The outboard part of a small aircraft's right wing carries an aileron, its servo and a wing tip that can break away.

Datum: trailing edge at the inboard joint; distances run forward and outboard.

- Joint: chord 250 mm, 30 mm thick, 2% camber. A 16 mm carbon tube, 187 forward and 3.5 above the chord, reaches 83 outboard. Two 4 mm pegs, 6 long, stand 232 and 80 forward.
- Chord 203 mm at 252 outboard.
- Aileron: hinge from 61 forward at 13 outboard to 68 forward at 255; nose radius 8.0 to 8.4 mm; 1.2 mm wire; ±15°.
- Servo: 27 x 10 x 27 mm, arm at 128 outboard, serviced from below through an opening that a screwed door of 47.5 x 57.5 x 0.8 mm shuts.
- Tip: flat face from 278 outboard at the trailing edge, toed in 7.4°, leaning 9.8° outward below. Distances forward run along this face. The tip's 24 mm tongue, 135 forward, takes a nylon M3 screw from below, 14 inside the face, which breaks to free the tip; 3 mm pegs point up, 3.6 outside the face, 176 and 92 forward. The socket for the tip's light, 7 x 4.5 x 6 mm, is bonded in 158 forward and 4.5 outside the face, and opens downward.
- Lift 21 N, centred 134 outboard.
- 20 a year.

Hinge cove, servo bay and tip seat all sit inside one thin aerofoil. Sintered PA12 makes them in one piece without a mould. It is built with the span upright.

The skin is 0.72 mm thick, held by ribs 74, 156 and 211 mm outboard. Lift bends the joint by 21 N × 134 mm = 2.8 N m. The carbon tube takes that in two bosses 70 mm apart, with about 39 N on the outer and 18 N on the inner. The peg holes are slots drawn toward the tube, so the tube alone locates the panel and the pegs only stop it turning.

The aileron gets a round cove with 0.5 mm of clearance, and a lug for a middle bearing 114 mm outboard. Posts and crossed webs carry the servo behind an opening in the lower skin.

The upper skin rounds over the end to meet the tip. A recess with a hole for an M3 insert takes the tongue. Windows in the ribs pass the leads and let the powder out.

The model, in CadQuery:

```python
"""Right outer wing. x runs aft, y outboard and z up from the trailing edge at the wing's root; the brief's datum lies at y = 334."""

import math
import cadquery as cq

SKIN = 0.7
WALL = 0.8  # the aileron's shroud at its lip, and the rounded end
BOND = 0.1  # glue line
TIP_TOE, TIP_CANT = 7.4, 9.8
TIP = cq.Location((0, 612, 0), (0, 0, 1), TIP_TOE) * cq.Location((0, 0, 0), (1, 0, 0), TIP_CANT - 90)  # the tip's flat inner face, in the wing's frame: y down, z outward
TIP_CHORD = 205
TIP_SLIM = 0.65
TRAILING_EDGE = 0.9
HINGE_GAP, END_GAP = 0.5, 0.7


def curve(points):
    return cq.Edge.makeSpline(points, parameters=list(range(len(points))))


def lines(points):
    return [cq.Edge.makeLine(a, b) for a, b in zip(points, points[1:])]


def loft(sections, ruled=True):
    return cq.Workplane(obj=cq.Solid.makeLoft(sections, ruled))


class Panel:
    """A straight-tapered panel of NACA four-digit section; root and tip are (leading edge, trailing edge, thickness)."""

    def __init__(self, span, root, tip, camber=0):
        self.span = span
        self.root = root
        self.tip = tip
        self.camber = camber

    def row(self, y):
        return [a + (b - a) * y / self.span for a, b in zip(self.root, self.tip)]

    def point(self, y, t):
        """Round the section: t runs from -1 at the trailing edge below, through 0 at the nose, to 1 above."""
        front, rear, thick = self.row(y)
        s = t * t
        half = 5 * thick * (0.2969 * abs(t) - 0.126 * s - 0.3516 * s**2 + 0.2843 * s**3 - 0.1036 * s**4) + TRAILING_EDGE / 2 * s
        return cq.Vector(front + (rear - front) * s, y, 4 * self.camber * (rear - front) * s * (1 - s) + math.copysign(half, t))

    def skin(self, x, y, side):
        front, rear, _ = self.row(y)
        return self.point(y, side * math.sqrt((x - front) / (rear - front))).z

    def mid(self, x, y):
        return cq.Vector(x, y, (self.skin(x, y, 1) + self.skin(x, y, -1)) / 2)

    def solid_edge(self, y, wall):
        """How far ahead of the trailing edge the room inside ends."""
        front, rear, thick = self.row(y)
        return (2 * wall + 1.2 - TRAILING_EDGE) * (rear - front) / (2.3 * thick) if wall else 0

    def section(self, y, wall=0):
        front, rear, _ = self.row(y)
        last = math.sqrt(1 - self.solid_edge(y, wall) / (rear - front))
        points = []
        for k in range(-14, 15):
            t = last * k / 14
            along = (self.point(y, t + 1e-4) - self.point(y, t - 1e-4)).normalized()
            points.append(self.point(y, t) + cq.Vector(along.z, 0, -along.x) * wall)
        return cq.Wire.assembleEdges([curve(points), cq.Edge.makeLine(points[-1], points[0])])

    def form(self, y0, y1, wall=0):
        return loft([self.section(y0, wall), self.section(y1, wall)])


class Surface:
    """A hinged surface with a round nose, between two (x, y) points of its hinge line."""

    def __init__(self, panel, inner, outer):
        self.panel = panel
        self.inner = inner
        self.outer = outer

    def hinge(self, y):
        a, b = self.panel.mid(*self.inner), self.panel.mid(*self.outer)
        return a + (b - a) * ((y - a.y) / (b.y - a.y))

    def radius(self, y):
        a, b = (self.panel.skin(*end, 1) - self.panel.mid(*end).z for end in (self.inner, self.outer))
        return a + (b - a) * (y - self.inner[1]) / (self.outer[1] - self.inner[1])

    def frame(self, y):
        """On the hinge line, with y along it."""
        along = (self.hinge(y + 1) - self.hinge(y)).normalized()
        aft = along.cross(cq.Vector(0, 0, 1)).normalized()
        return cq.Location(cq.Plane(self.hinge(y), aft, aft.cross(along)))

    def cove(self, y, grow):
        centre, r = self.hinge(y), self.radius(y) + HINGE_GAP
        lip = math.sqrt(2 * r * (WALL + HINGE_GAP)) - 0.09 * r  # the shroud ends where it is one wall thick
        d = lip + grow
        top, low = (centre + cq.Vector(-d, 0, side * math.sqrt((r + grow) ** 2 - d * d)) for side in (1, -1))
        corners = [top, cq.Vector(top.x, y, 40), cq.Vector(40, y, 40), cq.Vector(40, y, -40), cq.Vector(low.x, y, -40), low]
        nose = cq.Edge.makeThreePointArc(low, centre - cq.Vector(r + grow, 0, 0), top)
        return cq.Wire.assembleEdges([nose, *lines(corners)])

    def bay(self, grow=0):
        """What the fixed panel gives up to the surface."""
        return loft([self.cove(self.inner[1] - END_GAP - grow, grow), self.cove(self.outer[1] + END_GAP + grow, grow)])


WING_PANEL = Panel(586, (-312, 0, 37.5), (-203, 0, 24.5), camber=0.02)
AILERON = Surface(WING_PANEL, (-61, 347), (-68, 589))
INSERT_D, INSERT_DEPTH = 4, 7  # hole for a heat-set insert M3 x 5
SMALL_PILOT = 1.7
SLOT_PLAY = 1.6  # taken up by slots between large prints
PEG_D, PEG_LENGTH, PLAY = 4, 6, 0.3  # printed locating pegs, and the play of printed fits
END_RIB = 1
SMALL_PEG_D = 3
SPLIT_Y = 334  # bonded joint in each wing
SPAR, SPAR_D, SPAR_Y = (-187, 3.5), 16, (-183, 417)  # (x, z) in the wing's frame; carbon tube 16 x 15
PLUG_FLOAT = 0.3  # play across the tip light's socket, which is bonded in
WING_RIBS = (408, 490, 545)
SPLIT_PEGS = (-232, -80)
TIP_LOCK = cq.Location((-135, -1.5, -14), (1, 0, 0), -90)  # in the tip's frame: the seat of its tongue under the wing
TIP_TONGUE, TIP_REACH, TIP_CONNECTOR = 24, 25, (7, 4.5, 6)
TIP_PEGS = [cq.Location((x, 0, 3.6), (1, 0, 0), 90) for x in (-176, -92)]
TIP_LEAD = cq.Location((-158, 0, 4.5), (1, 0, 0), 90)
WIRE_HOLE = 1.5
WIRE_START, WIRE_LENGTH = 335.5, 272
BUSH_D, BUSH_LENGTH = 2.2, 3  # the bushes are bonded with a wire through them, which sets them in line
THIN = (27, 10, 27)  # servo case: length, thickness, height along the output
LUG = 1.6
SERVO_CONNECTOR = (9.6, 4.3, 15)
ARM_Y = 3.7
PUSHROD = 38
DOOR = 0.8


def pos(x, y, z):
    return cq.Location((x, y, z))


def position(place):
    return cq.Vector(*place.toTuple()[0])


class Linkage:
    """A servo flat under a door, with arm, pushrod and horn below the skin; all axes lie along the hinge line."""

    def __init__(self, surface, y, servo, arm, horn):
        self.surface = surface
        self.y = y
        self.servo = servo
        self.arm = arm
        self.horn = horn

    @property
    def hinge(self):
        return self.surface.frame(self.y)

    def floor(self, x):
        """The lower skin ahead of the hinge line, in the hinge's frame."""
        at = position(self.hinge * pos(x, 0, 0))
        return self.surface.panel.skin(at.x, at.y, -1) - at.z

    @property
    def output(self):
        z = self.floor(-PUSHROD) + DOOR + 0.7 + self.servo[1] / 2
        return cq.Vector(-math.sqrt(PUSHROD**2 - (z - self.arm + self.horn) ** 2), 0, z)

    @property
    def case(self):
        slope = math.degrees(math.atan((self.floor(-PUSHROD + 10) - self.floor(-PUSHROD - 30)) / 40))
        return self.hinge * cq.Location(self.output.toTuple(), (0, 1, 0), -slope) * pos(0, -ARM_Y, 0)

    @property
    def plug(self):
        """The mouth of the servo's socket, in the door's opening beside the servo; its z points aft."""
        _, thick, height = self.servo
        mouth = cq.Plane(cq.Vector(-3, -height - 12.5, 3.5 - thick / 2), cq.Vector(0, 1, 0), cq.Vector(1, 0, 0))
        return self.case * cq.Location(mouth)


LINKAGE = Linkage(AILERON, 462, THIN, 13, 17)
LUG_OFFSET = 14  # the middle hinge lies this far inboard of the horn


def group(*parts):
    """Several bodies on one workplane."""
    return cq.Workplane().newObject([solid for part in parts for solid in part.solids().vals()])


def block(place, x0, x1, y0, y1, z0, z1):
    return cq.Workplane(cq.Plane(place * pos(x0, y0, z0))).box(x1 - x0, y1 - y0, z1 - z0, centered=False)


def steps(a, b, count):
    return [a + (b - a) * k / (count - 1) for k in range(count)]


def tip_line(chord):
    """The hanging tip is flat inside, and curved outside like the wing's top."""
    share = chord / -WING_PANEL.tip[0]
    points = [WING_PANEL.point(WING_PANEL.span, t) for t in steps(0.06, 0.998, 15)]
    return [cq.Vector(p.x * share, 0, TIP_SLIM * (p.z * share + 0.9 * (1 + p.x / -WING_PANEL.tip[0]))) for p in points]


def shoulder(wall=0):
    """The wing's end, which rounds over from its top to the tip's outside; or the room in it."""

    def section(foot):
        high = 0
        for _ in range(4):
            top = position(TIP * pos(foot.x, -high, 0))
            high += WING_PANEL.skin(top.x, top.y, 1) - top.z
        high, wide = high - 0.05 - 1.1 * wall, foot.z - 1.1 * wall
        arch = [cq.Vector(foot.x, -high * math.cos(a), wide * math.sin(a)) for a in steps(0, math.acos(wall / high), 7)]
        corners = [(foot.x, -wall, -2), (foot.x, 0.5 - high, -2)] if wall else [(foot.x, 0, 0)]
        return cq.Wire.assembleEdges([curve(arch), *lines([arch[-1], *(cq.Vector(*corner) for corner in corners), arch[0]])])

    line = tip_line(TIP_CHORD)
    sections = [section(foot) for foot in (line[3:-2] if wall else line)]
    return cq.Workplane(obj=loft(sections, ruled=False).val().moved(TIP))


OVER = cq.Location((0, 0, 0), (1, 0, 0), 180)  # a screw that is driven upward
ALONG_Y = cq.Location((0, 0, 0), (1, 0, 0), -90)


def pin(place, d, z0, z1):
    return cq.Workplane(cq.Plane(place * pos(0, 0, z0))).circle(d / 2).extrude(z1 - z0)


def socket(place, d, depth, lead=0.4):
    """A hole along the place's z, with a lead-in."""
    profile = [(0, -1), (d / 2 + lead, -1), (d / 2 + lead, 0), (d / 2, lead), (d / 2, depth), (0, depth)]
    upright = place * cq.Location((0, 0, 0), (1, 0, 0), 90)
    return cq.Workplane(cq.Plane(upright)).polyline(profile).close().revolve(360, (0, 0), (0, 1))


def slot(place, d, z0, z1, centre):
    """A hole that is drawn out toward the centre and away from it."""
    axes = cq.Plane(place * pos(0, 0, z0))
    reach = centre - axes.origin
    axes = cq.Plane(axes.origin, reach - axes.zDir * reach.dot(axes.zDir), axes.zDir)
    return cq.Workplane(axes).slot2D(SLOT_PLAY + d, d).extrude(z1 - z0)


def insert_hole(place, d=INSERT_D, depth=INSERT_DEPTH):
    return pin(place, d, -depth, 0.5)


def rounded_block(place, x0, x1, y0, y1, z0, z1, radius):
    upright = cq.selectors.ParallelDirSelector(cq.Plane(place).zDir)
    return block(place, x0, x1, y0, y1, z0, z1).edges(upright).fillet(radius)


def pocket(place, connector, z0, z1, play=BOND):
    a, b = (size / 2 + play for size in connector[:2])
    return block(place, -a, a, -b, b, z0, z1)


SPAR_AXIS = pos(SPAR[0], 0, SPAR[1]) * ALONG_Y


def rib_windows(panel, y, bays, margin=3):
    """Lightening holes through a rib, each between two shares of the chord."""
    front, rear, _ = panel.row(y)
    holes = []
    for bay in bays:
        xs = [front + (rear - front) * share for share in steps(*bay, 3)]
        top, low = ([cq.Vector(x, y - 3, panel.skin(x, y, side) - side * margin) for x in xs] for side in (1, -1))
        outline = cq.Wire.assembleEdges([
            cq.Edge.makeThreePointArc(*top),
            cq.Edge.makeLine(top[2], low[2]),
            cq.Edge.makeThreePointArc(*low[::-1]),
            cq.Edge.makeLine(low[0], top[0]),
        ])
        hole = cq.Face.makeFromWires(outline)
        hole = hole.fillet2D(0.3 * min(edge.Length() for edge in hole.Edges()), hole.Vertices())
        holes.append(cq.Solid.extrudeLinear(hole, cq.Vector(0, 6, 0)))
    return cq.Workplane().newObject(holes)


def rib(panel, y, bays):
    return cq.Workplane(origin=(-180, y, 0)).box(440, SKIN, 80).cut(rib_windows(panel, y, bays))


def wing_bays(y):
    """Windows ahead of the spar and behind it, or two at fixed shares of the chord past its end."""
    front, rear, _ = WING_PANEL.row(y)
    spar, edge = (SPAR[0] - front) / (rear - front), (SPAR_D / 2 + 4) / (rear - front)
    if y > SPAR_Y[1]:
        return [(0.06, 0.28), (0.31, 0.6)]
    return [(0.04, spar - edge), (spar + edge, 0.57)]


def servo_lugs(servo):
    length, thick, height = servo
    return [(thick / 2 - length - 3.5, -8), ((thick - length) / 2, -height - 3.5)]


def door_holes(servo):
    length, thick, height = servo
    return [(thick / 2 - length - 4, -height - 4), (thick / 2 + 4.5, -5)]


def door_edges(servo, grow=0):
    length, thick, height = servo
    return thick / 2 - length - 9.5 - grow, thick / 2 + 11 + grow, -height - 21 - grow, 9.5 + grow


def door_z(servo):
    return -servo[1] / 2 - 0.2


def servo_screws(link):
    """Two through the servo's lugs, two through its door."""
    lugs = [link.case * pos(x, y, -0.8) * OVER for x, y in servo_lugs(link.servo)]
    return lugs + [link.case * pos(x, y, door_z(link.servo) - DOOR) * OVER for x, y in door_holes(link.servo)]


def servo_posts(link):
    return [pin(place, 5.6, -40, -start) for place, start in zip(servo_screws(link), (1.6, 1.6, DOOR, DOOR))]


def servo_frame(link):
    """The door's seat, the posts, the webs that brace both lugs' posts each way and tie the skins, and a cradle for the socket."""
    case = link.case
    x0, x1, y0, y1 = door_edges(link.servo, 1.2)
    (front, side), (middle, foot) = servo_lugs(link.servo)
    along = [block(case, a, b, y - 0.5, y + 0.5, -20, 40) for a, b, y in ((x0 - 6, PUSHROD, foot), (x0 - 7, front, side))]
    across = [block(case, x - 0.5, x + 0.5, a, b, -20, 40) for x, a, b in ((front, foot, y1 + 10), (middle, y0 - 1, foot))]
    clearance = group(
        block(case, *door_edges(link.servo), -25, LUG / 2),
        block(case, front + 3, middle - 5, foot - 1, foot + 1, 9.5, 16.5),
    )
    webs = [web.cut(clearance) for web in along + across]
    seat = block(case, x0, x1, y0, y1, -20, door_z(link.servo) + 1.2)
    cradle = block(link.plug, -5.9, 5.9, 0, link.servo[1] / 2 - 1.5, -10, -3)
    return [seat, *webs, *servo_posts(link), cradle]


def servo_bay(link):
    z = door_z(link.servo)
    opening = rounded_block(link.case, *door_edges(link.servo, -2.5), z - 1, z + 1.5, 2).cut(group(*servo_posts(link)[2:]))
    return group(
        rounded_block(link.case, *door_edges(link.servo, 0.2), -25, z, 4.2),
        opening,
        pocket(link.plug, SERVO_CONNECTOR, -16, 1),
        *(pin(place, SMALL_PILOT, -7.5, 0) for place in servo_screws(link)),
    )


def hinge_bosses(surface):
    return [pin(surface.frame(y) * ALONG_Y, 5.5, *span) for y, span in ((surface.inner[1], (-8, -1)), (surface.outer[1], (1, 9.5)))]


def hinge_lug(link):
    r, half = link.surface.radius(link.y) + HINGE_GAP + 0.4, BUSH_LENGTH / 2
    place = link.surface.frame(link.y - LUG_OFFSET)
    return (
        block(place, -r, 0, -half, half, -1.6, 1.6)
        .union(pin(place * ALONG_Y, 4.2, -half, half))
        .cut(pin(place * ALONG_Y, BUSH_D + 2 * BOND, -2 * half, 2 * half))
    )


def wire_hole(before, after):
    return pin(AILERON.frame(WIRE_START) * ALONG_Y, WIRE_HOLE, -before, WIRE_LENGTH + after)


def span_peg(panel, x, y):
    return cq.Location(panel.mid(x, y)) * ALONG_Y


def wing_room(link, y0, y1):
    return (
        WING_PANEL.form(y0, y1, SKIN + 0.02)
        .cut(link.surface.bay(SKIN + 0.02))
        .cut(group(*(rib(WING_PANEL, y, wing_bays(y)) for y in WING_RIBS)))
        .cut(group(*(pin(SPAR_AXIS, SPAR_D + 2.6, y - 5, y + 5) for y in (WING_RIBS[0], SPLIT_Y + 4))))
        .cut(group(*servo_frame(link), *hinge_bosses(link.surface)))
    )


def tip_tongue(grow, z0, z1):
    """The outline of the tip's tongue, which tapers beyond the screw."""
    side = [
        (TIP_TONGUE / 2 + grow, position(TIP_LOCK).z - min(grow, 0.4)),
        (TIP_TONGUE / 2 + grow, 3),
        (TIP_TONGUE / 4 + grow, TIP_REACH + grow),
    ]
    outline = side + [(-x, y) for x, y in side[::-1]]
    return cq.Workplane(cq.Plane(TIP * TIP_LOCK * pos(0, 0, z0))).polyline(outline).close().extrude(z1 - z0)


def beyond_tip(z):
    """All that lies outboard of the tip's inner face, from z in its frame."""
    return block(TIP, -400, 100, -100, 100, z, 100)


def make_right_outer_wing():
    link = LINKAGE
    front, rear = (TIP * peg for peg in TIP_PEGS)
    lock, lead = TIP * TIP_LOCK, TIP * TIP_LEAD
    room = (
        wing_room(link, SPLIT_Y + END_RIB, 620)
        .cut(beyond_tip(-END_RIB))
        .union(shoulder(WALL + 0.02))
        .cut(group(
            tip_tongue(1.3, -1.2, 20),
            block(lock, -0.6, 0.6, -20, 51, -30, 20),
            pocket(lead, TIP_CONNECTOR, 0, 4, 1),
            pin(lock, 8, -25, 0),
            pin(front, SMALL_PEG_D + 3, 0, 4.5),
            slot(rear, SMALL_PEG_D + 3, 0, 4.5, position(front)),
        ))
    )
    return (
        WING_PANEL.form(SPLIT_Y, 621)
        .cut(beyond_tip(0))
        .union(shoulder())
        .cut(AILERON.bay())
        .cut(room)
        .union(hinge_lug(link))
        .cut(group(
            socket(SPAR_AXIS * pos(0, 0, SPLIT_Y), SPAR_D + 2 * BOND, SPAR_Y[1] - SPLIT_Y + 0.5),
            wire_hole(0.3, 12),
        ))
        .cut(block(TIP, AILERON.outer[0] - 5, AILERON.outer[0] + 4, -7, 1, 1, 5.5))  # with the tip off, pliers reach the hinge wire here
        .cut(group(*(
            slot(span_peg(WING_PANEL, x, SPLIT_Y), PEG_D + PLAY, -1, PEG_LENGTH + 0.5, position(SPAR_AXIS))
            for x in SPLIT_PEGS
        )))
        .cut(group(
            socket(front, SMALL_PEG_D + PLAY, 3.5),
            slot(rear, SMALL_PEG_D + PLAY, -1, 3.5, position(front)),
            pocket(lead, TIP_CONNECTOR, -1, TIP_CONNECTOR[2], PLUG_FLOAT / 2),
        ))
        .cut(group(tip_tongue(PLAY, 0, 20), insert_hole(lock)))
        .cut(servo_bay(link))
        .cut(rib_windows(WING_PANEL, SPLIT_Y, wing_bays(SPLIT_Y)[1:], 5))
    )


result = make_right_outer_wing()
```
